- Job: close the top of a palm-sized quadcopter and keep its four motors from climbing out in a fall from 1 m.
- Positions are from the craft's centre, z from the floor, nose +y; r is along the diagonals.
- Lower shell: rim at z 26.5, arms 7 wide, round pods 11.2 across. A lip 0.7 high stands 0.5 inside its outer face. Hexagon sockets, 1.32 across flats and 2.8 deep, at (18.6, -7.2) and every quarter turn. Screws (1.4) rise 3.1 above pads at z 24.6, r 40.
- Motors: 7 mm cans at (±33.5, ±33.5), tops at z 37.5, with a 2.5 mm nose and 1 mm shaft. Front left and rear right turn clockwise and must be told apart.
- Propellers: hubs 3.2 across from z 38.4; blades above z 39.1.
- Canopy: 38 across, seated at z 31.5. Four hooks, 4 wide, on the x and y axes, have ledges at z 24.8 out to radius 19.7.
- Two 0.7 mm light leads leave past the front left motor.
- 100,000 a year.

I cover each motor with a turret, part of the same ABS moulding. Its bore is 7.2 mm round the 7.0 mm can, and its roof lies 0.4 mm above, which allows for scatter in can length and shells while still trapping the motor. A 4 mm hole clears the nose and lets the hub dip in.

Four 1.4 mm pins press into the hexagon sockets. They shut the seam round the body and hold the shell while the craft is turned over for its screws. Bosses at r 40 take those screws.

The deck has a 34.4 mm hatch. Below it stand four short walls whose lower edges, at z 25, catch the canopy's ledges with 0.2 mm of play.

Walls are 0.9 mm and everything draws vertically. Each motor skirt has an outer notch; the front left one passes the light leads. Small raised dots mark the two clockwise arms.

The model, in build123d:

```python
"""Upper shell."""

import functools
import math
from build123d import *

WALL = 0.9
DRAFT = 1.0
PLAY = 0.1
CORNERS = {"front right": 45, "front left": 135, "rear left": 225, "rear right": 315}
HANDS = {"front right": 1, "front left": -1, "rear left": 1, "rear right": -1}  # +1 turns anticlockwise, seen from above
MOTOR_SPACING = 67
MOTOR_R = MOTOR_SPACING / math.sqrt(2)  # sizes that end in _R are distances from the centre: PIN_R square to a side of the body, the others along an arm
BELLY_Z = 18
ARM_Z = 22.5
SEAM_Z = 26.5
ARM_TOP_Z = 29.2
DECK_Z = 31.5
SCREW_D = 1.4
SHORT_SCREW = 4
PILOT_D = 1.1
BOSS_D = 3.0
TIP_ROOM = 0.6
RIM_EIGHTH = [(23.6, 0), (23, 5.2), (21.6, 9.8), (21, 13.6), (21.9, 17), (23, 20.2)]
RIM = RIM_EIGHTH + [(22.5, 22.5)] + [(y, x) for x, y in reversed(RIM_EIGHTH)]
BELLY = [(16, 0), (16, 4), (16, 8), (16, 11.5), (16, 14.5), (16, 17), (15.5, 19), (13.8, 19.9), (11.8, 20), (9.6, 20), (7, 20), (3.7, 20), (0, 20)]
DECK_D = 41
DECK = [(DECK_D / 2 * x / math.hypot(x, y), DECK_D / 2 * y / math.hypot(x, y)) for x, y in RIM]
SHOULDER_FULLNESS = 4
NOSE_W = 9.6
NOSE_Y = 24.3
LAP_H, LAP_IN, LAP_TO_R = 0.7, 0.5, 41.4  # the lower shell's lip: height, distance from the outer face, end on each arm
PIN_R, PIN_ASIDE, PIN_D, PIN_L = 18.6, 7.2, 1.4, 2.6  # one pin on each side of the body
ARM_W = 7
ARM_START_R = 24
ARM_EDGE = 0.9
ARM_SCREW_R = 40
ARM_SEAT_Z = ARM_Z + 1.2
POD_D = 10.6
POD_DRAFT = 2
POD_RIM_D = POD_D + 2 * (SEAM_Z - BELLY_Z) * math.tan(math.radians(POD_DRAFT))
POD_LUG_W, POD_LUG_OUT = 2.4, 0.35
MARK_D = 1.4
MARK_H = 0.3
ARM_MARK_R = 36
MOTOR_D = 7
MOTOR_L = 16.5
MOTOR_Z = 21
MOTOR_TOP_Z = MOTOR_Z + MOTOR_L
TURRET_BORE, TURRET_HOLE, TURRET_DRAFT = MOTOR_D + 2 * PLAY, 4, 0.6
TURRET_ROOM = 0.4  # over the can, for its length and the scatter of both shells
CANOPY_D = 38
HATCH_D = 34.4
HOOK_W = 4
CATCH_Z = 25
ON_FLOOR = (Align.CENTER, Align.CENTER, Align.MIN)
HANGING = (Align.CENTER, Align.CENTER, Align.MAX)


def level(z):
    return Plane.XY.offset(z)


def lean(height, angle=DRAFT):
    return height * math.tan(math.radians(angle))


def four_arms():
    return PolarLocations(0, 4, CORNERS["front right"])


def on_arm(corner, r=0, z=0):
    """The place at r along an arm, with x pointing outward."""
    return Rot(0, 0, CORNERS[corner]) * Pos(r, 0, z)


def pin_places(z):
    return [Rot(0, 0, 90 * k) * Pos(PIN_R, -PIN_ASIDE, z) for k in range(4)]


def body_outline(flat, share, inset, z):
    """A closed curve that lies share of the way from a flat's edge to the rim, set in by inset."""
    quarter = [Vector(a).add((Vector(b) - Vector(a)) * share) for a, b in zip(flat, RIM)]
    half = quarter + [Vector(-p.X, p.Y) for p in quarter[-2:0:-1]]
    ring = half + [-p for p in half]
    inward = [(after - before).normalized().rotate(Axis.Z, 90) for before, after in zip(ring[-1:] + ring, ring[1:] + ring[:1])]
    points = [p + way * inset + Vector(0, 0, z) for p, way in zip(ring, inward)]
    return Face(Wire(Edge.make_spline(points, periodic=True, parameters=list(range(len(points) + 1)))))


def body_loft(flat, flat_z, fullness, inset):
    """The central body between a flat and the seam. With an inset it is the room inside, and runs past the seam."""
    way, depth, rows = math.copysign(1, SEAM_Z - flat_z), abs(SEAM_Z - flat_z), 10
    sections = []
    for k in range(rows + 1):
        t = (k / rows) ** 1.5
        rise = depth * t + inset * ((1 - t) ** (fullness / 3) + t**3 / 2)
        sections.append(body_outline(flat, 1 - (1 - t) ** fullness, inset + lean(depth - rise), flat_z + way * rise))
    with BuildPart() as body:
        loft(sections)
    return body.part


def arm_bar(to_r, face_z, inset):
    """One arm along x, drafted from the seam to its rounded face."""
    way, past = math.copysign(1, face_z - SEAM_Z), inset / 2
    with BuildPart() as bar:
        with BuildSketch(level(SEAM_Z - way * past)):
            with Locations((ARM_START_R, 0)):
                Rectangle(to_r - ARM_START_R - inset, ARM_W - 2 * inset, align=(Align.MIN, Align.CENTER))
        extrude(amount=face_z - SEAM_Z + way * (past - inset), taper=DRAFT)
        face = bar.faces().sort_by(Axis.Z)[-1 if way > 0 else 0]
        fillet(face.edges().filter_by(Axis.X), max(ARM_EDGE - inset, 0.3))
    return bar.part


@functools.cache
def upper_skin(inset=0):
    """Deck, arms and motor turrets above the seam as one solid; with an inset, the room inside."""
    foot_z, step_z, top_z = SEAM_Z - inset / 2, ARM_TOP_Z + 0.4 - inset, MOTOR_TOP_Z + TURRET_ROOM + WALL - inset
    skirt, tower = POD_RIM_D / 2 - inset, TURRET_BORE / 2 + WALL - inset
    with BuildPart() as turret:
        with BuildSketch(Plane.XZ) as half:
            Polygon((0, foot_z), (skirt, foot_z), (skirt - lean(step_z - foot_z), step_z), (tower + lean(top_z - step_z, TURRET_DRAFT), step_z + 0.8), (tower, top_z), (0, top_z), align=None)
            fillet(half.vertices().group_by(Axis.Y)[-1].sort_by(Axis.X)[-1], WALL + 0.3 - inset)
        revolve(axis=Axis.Z)
    deck, arm = body_loft(DECK, DECK_Z, SHOULDER_FULLNESS, inset), arm_bar(MOTOR_R, ARM_TOP_Z, inset)
    with BuildPart() as skin:
        add(deck)
        with four_arms():
            add(arm)
        with PolarLocations(MOTOR_R, 4, CORNERS["front right"]):
            add(turret.part)
    return skin.part


def nose_tab(to_z):
    """The tab that marks the nose, from the seam to to_z."""
    with BuildPart() as tab:
        with BuildSketch(level(SEAM_Z)):
            with Locations((0, NOSE_Y)):
                RectangleRounded(NOSE_W, 1.7, 0.3, align=(Align.CENTER, Align.MAX))
        extrude(amount=to_z - SEAM_Z, taper=DRAFT)
    return tab.part


def seam_plan(inset, arm_inset, to_r):
    """Body and arms as far as to_r at the seam, set in from their outer faces."""
    body = body_outline(BELLY, 1, inset, 0)
    with BuildSketch() as plan:
        add(body)
        with PolarLocations(ARM_START_R, 4, CORNERS["front right"]):
            Rectangle(to_r - ARM_START_R, ARM_W - 2 * arm_inset, align=(Align.MIN, Align.CENTER))
    return plan.sketch


@functools.cache
def lap_rebate():
    """The room for the lower shell's lip in the upper shell's rim."""
    plan = seam_plan(LAP_IN - 0.08, LAP_IN - 0.08, LAP_TO_R + 2 * PLAY)
    with BuildPart() as rebate:
        with BuildSketch(level(SEAM_Z - 1)):
            add(plan)
        extrude(amount=1 + LAP_H + PLAY)
    return rebate.part


@functools.cache
def light_notches():
    """The way for the light leads through the outer side of each motor skirt."""
    with BuildPart() as notches:
        with BuildSketch(level(SEAM_Z - 1)):
            with PolarLocations(MOTOR_R + POD_RIM_D / 2, 4, CORNERS["front right"]):
                Rectangle(4, ARM_W - 2 * WALL)
        extrude(amount=ARM_TOP_Z - WALL - SEAM_Z + 1, taper=DRAFT)
    return notches.part


skin, room, nose, notches, rebate = upper_skin(), upper_skin(WALL), nose_tab(SEAM_Z + 1.8), light_notches(), lap_rebate()
boss_z, hook_r = ARM_SEAT_Z + WALL, CANOPY_D / 2 + lean(DECK_Z - CATCH_Z) + PLAY
with BuildPart() as shell:
    add(skin)
    add(nose)
    with BuildSketch(level(SEAM_Z)):  # a lug on each side of each skirt
        with PolarLocations(MOTOR_R, 4, CORNERS["front right"]):
            Rectangle(POD_LUG_W, POD_RIM_D + 2 * POD_LUG_OUT)
    extrude(amount=ARM_TOP_Z - SEAM_Z, taper=DRAFT)
    add(room, mode=Mode.SUBTRACT)
    add(notches, mode=Mode.SUBTRACT)
    add(rebate, mode=Mode.SUBTRACT)
    # Four pins press into the lower shell; they shut the body's seam and hold the shell while it is screwed
    with Locations(*pin_places(SEAM_Z)):
        Cone(PIN_D / 2, PIN_D / 2 + lean(DECK_Z - SEAM_Z, 2 * DRAFT), DECK_Z - WALL / 2 - SEAM_Z, align=ON_FLOOR)
        Cylinder(PIN_D / 2, PIN_L - 0.4, align=HANGING)
        with Locations((0, 0, 0.4 - PIN_L)):
            Cone(PIN_D / 2 - 0.3, PIN_D / 2, 0.4, align=HANGING)
    with Locations(*[on_arm(corner, ARM_MARK_R, ARM_TOP_Z) for corner in CORNERS if HANDS[corner] < 0]):
        Cone(MARK_D / 2, MARK_D / 3, MARK_H, align=ON_FLOOR)
    # Bosses of the arm screws
    with BuildSketch(level(boss_z)):
        with PolarLocations(ARM_SCREW_R, 4, CORNERS["front right"]):
            Circle(BOSS_D / 2 - 0.1)
    extrude(amount=ARM_TOP_Z - WALL / 2 - boss_z, taper=-DRAFT)
    with Locations(Plane((0, 0, boss_z), z_dir=(0, 0, -1))):
        with PolarLocations(ARM_SCREW_R, 4, CORNERS["front right"]):
            CounterSinkHole(PILOT_D / 2, SCREW_D / 2 + PLAY, SHORT_SCREW - WALL + TIP_ROOM, 90)
    # Hatch, and the four walls that the canopy's hooks catch under
    with BuildSketch(level(CATCH_Z)):
        with PolarLocations(hook_r, 4):
            Rectangle(WALL, HOOK_W + 0.6, align=(Align.MIN, Align.CENTER))
    extrude(amount=DECK_Z - WALL / 2 - CATCH_Z, taper=-DRAFT * 0.6)
    with BuildSketch(level(DECK_Z - WALL)):
        Circle(HATCH_D / 2)
        with PolarLocations(hook_r - 0.05, 4):
            Rectangle(4, HOOK_W + 0.4, align=(Align.MAX, Align.CENTER))
    extrude(amount=2, mode=Mode.SUBTRACT)
    with Locations((0, 0, MOTOR_TOP_Z)):
        with PolarLocations(MOTOR_R, 4, CORNERS["front right"]):
            Cylinder(TURRET_HOLE / 2, 2, align=ON_FLOOR, mode=Mode.SUBTRACT)

result = shell.part
```
